Inside a dock's dust chamber, join an upright pipe to a bag that hangs beside it. Datum: pipe axis and top end, z up.

- Pipe: ABS, 31.9 mm square outside, 8 mm corners.
- Bag collar: card 50 wide, 44 high, 2 thick, in the plane x −21.6 to −19.6, lower edge at z −6. Its 27 mm hole is centred at z 16. It drops in from above, its lower edge bevelled on the seal's side, 1.2 mm deep and 2.1 high.
- Seal: foam ring, 36/26 mm, 2 mm thick, squeezed to 1.4 behind the card.
- Bag switch: 12.8 × 5.8 × 6.5 mm, feels the card at y 21, z 0.4. Its plunger stands out 3.1 mm free and 2.1 pressed.
- Lid switch: 12.8 × 5.8 mm, centred at x −1, y 6, base at z 38.5.
- Magnet: 6 × 3 mm, at x −1, y −10, base at z 36.

Lid ribs pass at x −12 and 10, z 39; the chamber wall is at x 25. A clogged bag puts 17 kPa inside. 200,000 a year.

Air must turn from the pipe into the bag, and card, switches and magnet need exact places round that turn. One ABS injection moulding holds them all and glues to the ABS pipe.

A socket 8 mm deep goes over the pipe's end. Above it a closed box, 35.6 mm square outside, rises to z 36 and turns the air through a 26 mm port. At 17 kPa its roof lifts with about 16 N, little for some 900 mm² of glue.

The port's face stands 1.3 to 1.4 mm behind the card. Wall and rails lean apart by 0.55° each to leave the mould, and the card lies on the rails: a plain face would leave 1.3 mm at the ring's foot and 2.0 at its top, where the 2 mm ring would seal nothing. So a wedge under the ring raises the face toward the card, from nothing near the ring's foot to 0.6 mm at its top. Two rails lap the card's edges by 2 mm and carry the 17 N that would push it off the seal. They stop 8 mm below the top, which leaves the way in open. A ledge at z −6 stops the card.

A 3 mm hole passes the bag switch's plunger, and a shelf carries its body. Behind the full 2 mm wall the switch's face would stand 3.4 mm from the card, and the plunger, which reaches 3.1, would never feel the bag. So the switch is sunk into the wall, which is 1 mm thick there: the card stands 2.4 mm from its face and presses the plunger by 0.7. The recess is open below, through the shelf, so that the mould's core forms it. Two low walls carry the lid switch, and a ring locates the magnet. One slide forms port, wedge and switch hole.

The part in FreeCAD (millimetres):

```python
"""Bag holder. The elbow on the dust pipe, with rails for the bag's collar.

Drawn in the whole product's coordinates: the brief's datum lies at (78, 236, 278).
"""

import math
import FreeCAD as App
import Part
from FreeCAD import Vector

SIDES = (1, -1)  # left, right
WALL = 2
DRAFT = 0.55
LEAN = math.tan(math.radians(DRAFT))
COVE = WALL / 2
RIB_COVE = 0.6
SQUEEZED = 1.4
SWITCH = (12.8, 5.8, 6.5)
LINER_Z = 169
RISER = (78, 236)
RISER_TOP = 278
BAG_X = 56.7
BAG_Z = 292


def polygon(points, z):
    """A wire at height z through (x, y) or (x, y, radius) corners."""
    corners, edges, ends = [Vector(p[0], p[1], z) for p in points], [], []
    for k, (p, here) in enumerate(zip(points, corners)):
        radius = p[2] if len(p) > 2 else 0
        if not radius:
            ends.append((here, here))
            continue
        a = corners[k - 1] - here
        b = corners[(k + 1) % len(corners)] - here
        a.normalize()
        b.normalize()
        half = a.getAngle(b) / 2
        reach = radius / math.tan(half)
        inward = a + b
        inward.normalize()
        start, end = here + a * reach, here + b * reach
        middle = here + inward * (radius / math.sin(half) - radius)
        ends.append((start, end, middle))
    for k, corner in enumerate(ends):
        if len(corner) > 2:
            edges.append(Part.Arc(corner[0], corner[2], corner[1]).toShape())
        following = ends[(k + 1) % len(ends)][0]
        if (following - corner[1]).Length > 1e-6:
            edges.append(Part.LineSegment(corner[1], following).toShape())
    return Part.Wire(edges)


def rect(x0, x1, y0, y1, z, r=0):
    return polygon([(x0, y0, r), (x1, y0, r), (x1, y1, r), (x0, y1, r)], z)


def prism(x0, x1, y0, y1, start, end, r=0):
    """A block drawn up from start to end, narrowing by the draft."""
    d = (end - start) * LEAN
    return Part.makeLoft([
        rect(x0, x1, y0, y1, start, r),
        rect(x0 + d, x1 - d, y0 + d, y1 - d, end, r - d if r else 0),
    ], True, True)


def box(x0, x1, y0, y1, z0, z1):
    return Part.makeBox(x1 - x0, y1 - y0, z1 - z0, Vector(x0, y0, z0))


def pipe(wide, start, end):
    """A section of the dust pipe that rises to the bag."""
    x, y = RISER
    return prism(x - wide / 2, x + wide / 2, y - wide / 2, y + wide / 2, start, end, wide / 2 - 8)


def pipe_wide(z):
    return 34 - 2 * (z - LINER_Z) * LEAN


COLLAR = (50, 44, 2)
HOLDER_FACE, HOLDER_TOP = BAG_X + COLLAR[2] - 0.3 + SQUEEZED, BAG_Z + 22
BAG_SWITCH, HOLDER_BACK = (RISER[1] + 21, RISER_TOP + 0.4), HOLDER_FACE + WALL
LID_SWITCH, LID_MAGNET, MAGNET = (77, 242), (77, 226), (6, 3)
LID_SWITCH_Z = HOLDER_TOP + 2.5


def bag_ports():
    length = RISER[0] - 5 - BAG_X
    return [
        Part.makeCone(13, 13 - length * LEAN, length, Vector(BAG_X, RISER[1], BAG_Z + 2), Vector(1, 0, 0)),
        Part.makeCylinder(1.5, HOLDER_BACK + 0.5 - (BAG_X + 1), Vector(BAG_X + 1, *BAG_SWITCH), Vector(1, 0, 0)),
    ]


y, foot, top, half = RISER[1], RISER_TOP - 8, HOLDER_TOP, COLLAR[0] / 2


def rail(s, z):
    """The section of a rail at height z."""
    d = (z - foot) * LEAN
    corners = [
        (3.8 - d, 0.3 + d),
        (3.8 - d, 2.4 - d),
        (-2.4 + d, 2.4 - d),
        (-2.4 + d, -2 + d),
        (-0.3 - d, -2 + d),
        (-0.3 - d, 0.3 + d, RIB_COVE + d),
    ]
    return polygon([(BAG_X + u, y + s * (half + v), *r) for u, v, *r in corners], z)


holder = pipe(35.6, foot, top)
holder = holder.fuse(prism(HOLDER_FACE - 0.2, HOLDER_BACK, y - half - 2.4, y + half + 2.4, foot, top))
for s in SIDES:
    holder = holder.fuse(Part.makeLoft([rail(s, foot), rail(s, top - 8)], True, True))
holder = holder.fuse(box(BAG_X - 2.4, HOLDER_FACE + 1, y - half - 2.4, y + half + 2.4, foot, foot + WALL))
holder = holder.removeSplitter()

root = Vector(HOLDER_FACE - 0.2, y, foot + WALL)
holder = holder.makeFillet(RIB_COVE, [e for e in holder.Edges if (e.CenterOfMass - root).Length < 0.1])

# shelf of the bag switch
holder = holder.fuse(box(HOLDER_FACE + 1, HOLDER_BACK + 9, y + 10, y + half, foot, foot + WALL)).removeSplitter()

# sinks the switch into the wall; open below, through the shelf
switch_wide = SWITCH[1] + 0.4
holder = holder.cut(prism(
    HOLDER_BACK - 1.2, HOLDER_BACK + 1.2,
    BAG_SWITCH[0] - switch_wide / 2, BAG_SWITCH[0] + switch_wide / 2,
    foot, BAG_SWITCH[1] + SWITCH[0] / 2 + 0.2,
))

# wedge under the seal, parallel to the card on its rails
wedge = [
    (HOLDER_FACE, foot),
    (HOLDER_FACE + 0.5, foot),
    (HOLDER_FACE + 0.5, top),
    (HOLDER_FACE - (top - foot) * LEAN, top),
]
wedge = Part.makePolygon([Vector(x, y - 18.5, z) for x, z in wedge + wedge[:1]])
holder = holder.fuse(Part.Face(wedge).extrude(Vector(0, 37, 0))).removeSplitter()

magnet_at = Vector(*LID_MAGNET, top)
ring = Part.makeCylinder((MAGNET[0] + 2.5) / 2, WALL, magnet_at)
ring = ring.cut(Part.makeCylinder((MAGNET[0] + 0.1) / 2, WALL, magnet_at))
holder = holder.fuse(ring)

# carry the lid switch
for s in SIDES:
    x = LID_SWITCH[0] + s * 1.9
    holder = holder.fuse(box(x - 0.7, x + 0.7, LID_SWITCH[1] - SWITCH[0] / 2, LID_SWITCH[1] + SWITCH[0] / 2, top, LID_SWITCH_Z))
holder = holder.removeSplitter()

holder = holder.cut(pipe(pipe_wide(RISER_TOP) + 0.3, foot, RISER_TOP))
room = pipe(pipe_wide(RISER_TOP) - 1.2, RISER_TOP, top - WALL)
room = room.makeFillet(COVE, [e for e in room.Edges if abs(e.CenterOfMass.z - (top - WALL)) < 0.1])
holder = holder.cut(room)
for port in bag_ports():
    holder = holder.cut(port)

result = holder.removeSplitter()
Part.show(result)
```
